This case holds a muscle-signal amplifier against the skin inside a prosthetic socket. Z is 0 at the outside of its lid, positive towards the skin; X runs along the case.

1. Lid: 1.2 mm thick, glued on at z 1.2.
2. Three metal contact bars, 4.2 x 11 mm with round ends, at x -9.5, 0 and 9.5, lying across the case. They go in from the lid side; their 5.4 x 12.2 mm flanges seat at z 7.6 and their tips reach z 10.2, clearly proud of the case.
3. Circuit board: 26.4 x 14.4 mm, at z 5 to 5.8.
4. Strain-relief sleeves, 3.2 mm, leave at both ends on the middle line at z 2.8.
5. Inside is filled with epoxy from the skin side down to z 2.8. Sweat outside.
6. Socket pocket: 48 x 20 mm, sleeves included.
7. Comfortable on skin; 1,200 a year.

Everything goes in from the lid side, so the case is an open tray, and it can be moulded in ABS with a tool that simply opens and shuts.

Outside it measures 30 x 18 mm with 4 mm corners. Walls of 1.4 mm leave 27.2 x 15.2 mm at the mouth, enough for the board. Walls inside and out lean 1 degree for release.

The skin side is also 1.4 mm thick and ends at z 9, so the bars stand 1.2 mm proud. Their openings have 0.1 mm of play all round, and 5.1 mm of wall remains between them to carry the flanges. The edge on the skin is rounded to 1.5 mm.

A round hole for each strain relief would need a side core. I run it out to the rim as an open notch; the sleeve is laid in from above and the lid closes it.

The model, in FreeCAD:

```python
"""Electrode case."""

import math

import FreeCAD as App
import Part
from FreeCAD import Vector

ELECTRODE, ELECTRODE_CORNER, ELECTRODE_WALL, LID_T = (30, 18, 9), 4, 1.4, 1.2
BAR = (4.2, 11)
BAR_PITCH = 9.5
BAR_FLANGE_T = 1.2
PEG_D = 3.2
PEG_Z = 2.8

BAR_PLACES = [(BAR_PITCH * k, 0) for k in (-1, 0, 1)]
BAR_Z = ELECTRODE[2] - ELECTRODE_WALL - BAR_FLANGE_T


def electrode_section(inset, z):
    r = ELECTRODE_CORNER - inset
    x = ELECTRODE[0] / 2 - ELECTRODE_CORNER
    y = ELECTRODE[1] / 2 - ELECTRODE_CORNER
    corners = [(x, y, 0), (-x, y, 90), (-x, -y, 180), (x, -y, 270)]
    arcs = [Part.makeCircle(r, Vector(cx, cy, z), Vector(0, 0, 1), a, a + 90) for cx, cy, a in corners]
    edges = []
    for i, arc in enumerate(arcs):
        following = arcs[(i + 1) % 4]
        edges += [arc, Part.makeLine(arc.Vertexes[-1].Point, following.Vertexes[0].Point)]
    return Part.Wire(edges)


def tapered_block(inset, top, radius):
    """Block from the lid up to top, with 1 degree of draft and a rounded top edge."""
    draft = (top - LID_T) * math.tan(math.radians(1))
    block = Part.makeLoft([electrode_section(inset, LID_T), electrode_section(inset + draft, top)], True, True)
    return block.makeFillet(radius, [e for e in block.Edges if e.CenterOfMass.z > top - 0.001])


def electrode_body():
    return tapered_block(0, ELECTRODE[2], 1.5)


def peg_notch():
    x, r = -ELECTRODE[0] / 2, PEG_D / 2
    a, b = Vector(x, -r, PEG_Z), Vector(x, -r, LID_T)
    c, d = Vector(x, r, LID_T), Vector(x, r, PEG_Z)
    profile = Part.Wire([
        Part.makeLine(a, b),
        Part.makeLine(b, c),
        Part.makeLine(c, d),
        Part.Arc(d, Vector(x, 0, PEG_Z + r), a).toShape(),
    ])
    return Part.Face(profile).extrude(Vector(ELECTRODE[0], 0, 0))


def bar_slot():
    r = (BAR[0] + 0.2) / 2
    end = (BAR[1] + 0.2) / 2
    y = end - r
    a, b = Vector(r, -y, BAR_Z), Vector(r, y, BAR_Z)
    c, d = Vector(-r, y, BAR_Z), Vector(-r, -y, BAR_Z)
    profile = Part.Wire([
        Part.makeLine(a, b),
        Part.Arc(b, Vector(0, end, BAR_Z), c).toShape(),
        Part.makeLine(c, d),
        Part.Arc(d, Vector(0, -end, BAR_Z), a).toShape(),
    ])
    return Part.Face(profile).extrude(Vector(0, 0, ELECTRODE[2] - BAR_Z))


def electrode_room():
    room = tapered_block(ELECTRODE_WALL, ELECTRODE[2] - ELECTRODE_WALL, 0.4)
    room = room.fuse(peg_notch())  # notches for the pegs
    slot = bar_slot()
    room = room.multiFuse([slot.translated(Vector(x, y, 0)) for x, y in BAR_PLACES])
    return room.removeSplitter()


body, room = electrode_body(), electrode_room()
case = body.cut(room).removeSplitter()

result = case
Part.show(result)
```
